Two like servo motors in a robot's elbow each drive one of two wheels that share an axis 112 mm from both motor shafts, and one pinion design has to serve both places, 600 a year. Measured from the motors' mounting face, the wheels (70 teeth, module 2, 20° pressure angle) have their teeth at 22 to 38 mm and at 42 to 58 mm and turn independently; each motor shaft is 19 mm thick with a key 6 mm wide standing 2.5 mm proud, and offers the space from 21 to 59 mm between a spacer and an end washer. The torque peaks at 14.3 N·m, at up to 4200 rpm, in a greased room.

At 112 mm centres the pinion needs 42 teeth: 2 × (70 + 42) / 2 = 112. It may touch only one wheel, so the teeth take up one end and a slim hub the other. Turned end for end, the same piece meets the other wheel.

The toothed part is 18 mm wide and overlaps its wheel by 1 mm on each side. The hub is 20 mm long and 36 mm across. It passes the other wheel, whose tips reach 72 mm from their axis, with 112 − 72 − 18 = 22 mm to spare. Together they fill the 38 mm between spacer and washer, so the end screw clamps either way round.

The tooth force is 14.3 / 0.042 = 340 N. I hob the teeth in 16MnCr5 and case-harden them. The keyway is broached through the whole length. After hardening the bore is ground, and then the flanks, true to the bore and to ISO 1328 class 6: at 4200 rpm, or 440 rad/s, they run at 0.042 × 440 = 18.5 m/s, too fast for teeth left as hardened.

CAD program (CadQuery, mm):

```python
"""Wrist pinion. z = 0 is the free end of its hub, and the teeth are at the top. On the motor that end lies 21 mm from the mounting face, or 59 mm when the piece is turned end for end."""

import math
import cadquery as cq

CHAMFER = 0.5  # lead-in on every seat and turned edge
WRIST_MODULE = 2
WRIST_PINION_TEETH = 42
WRIST_PINION_LENGTH = 38
HUB_D, HUB_LENGTH = 36, 20
SHAFT = 19
KEY = (6, 6, 3.5)  # DIN 6885: width, height, depth of the seat


def polar(r, angle):
    return r * math.cos(math.radians(angle)), r * math.sin(math.radians(angle))


def keyway_top(shaft):
    _, height, depth = KEY
    return shaft / 2 - depth + height + 0.3


BACKLASH, HOB_TIP = 0.06, 0.38  # in modules


def toothed(sketch, module, teeth, backlash=BACKLASH):
    """The outline of a 20 degree involute gear with a hobbed root; a tooth lies on +x."""
    angle, pitch = math.radians(20), module * teeth / 2
    base, tip, corner = pitch * math.cos(angle), pitch + 1.02 * module, HOB_TIP * module
    half = (math.pi / 2 - backlash) * module / 2
    sink = 1.25 * module - corner
    shift = half + sink * math.tan(angle) + corner / math.cos(angle)
    flank = []
    for k in (0, 0.75, 1):
        lean = (math.pi / 2 - angle) * k
        x, y = sink * math.tan(lean) + corner * math.sin(lean), pitch - sink - corner * math.cos(lean)
        flank.append((math.hypot(x, y), (shift + sink * math.tan(lean)) / pitch - math.atan2(x, y)))
    start = flank[-1][0]
    for k in (0.45, 1):
        r = start + (tip - start) * k
        pressure = math.acos(base / r)
        flank.append((r, half / pitch + math.tan(angle) - angle - math.tan(pressure) + pressure))
    step = 360 / teeth
    for k in range(teeth):
        rising = [polar(r, k * step - math.degrees(a)) for r, a in flank]
        falling = [polar(r, k * step + math.degrees(a)) for r, a in reversed(flank)]
        points = [*rising, polar(tip, k * step), *falling]
        sketch = sketch.lineTo(*points[0]) if k else sketch.moveTo(*points[0])
        for n in range(1, 11, 2):
            sketch = sketch.threePointArc(points[n], points[n + 1])
    return sketch.close()


def tip_d(module, teeth):
    return module * (teeth + 2)


rim_length = WRIST_PINION_LENGTH - HUB_LENGTH
rim = (
    cq.Workplane("XY", origin=(0, 0, HUB_LENGTH))
    .circle(tip_d(WRIST_MODULE, WRIST_PINION_TEETH) / 2)
    .extrude(rim_length)
    .faces("<Z").edges().chamfer(CHAMFER)
)
bore = cq.Workplane("XY").circle(SHAFT / 2).extrude(WRIST_PINION_LENGTH)
blank = (
    cq.Workplane("XY")
    .circle(HUB_D / 2)
    .extrude(HUB_LENGTH)
    .union(rim)
    .cut(bore)
    .faces("<Z or >Z").edges().chamfer(CHAMFER)
)

keyway = cq.Workplane("XY").box(
    keyway_top(SHAFT), KEY[0], WRIST_PINION_LENGTH, centered=(False, True, False)
)

# Cuts the teeth into a blank.
gaps = toothed(
    cq.Workplane("XY", origin=(0, 0, HUB_LENGTH)).circle(WRIST_MODULE * (WRIST_PINION_TEETH + 6) / 2),
    WRIST_MODULE,
    WRIST_PINION_TEETH,
).extrude(rim_length)

result = blank.cut(keyway).cut(gaps)
```
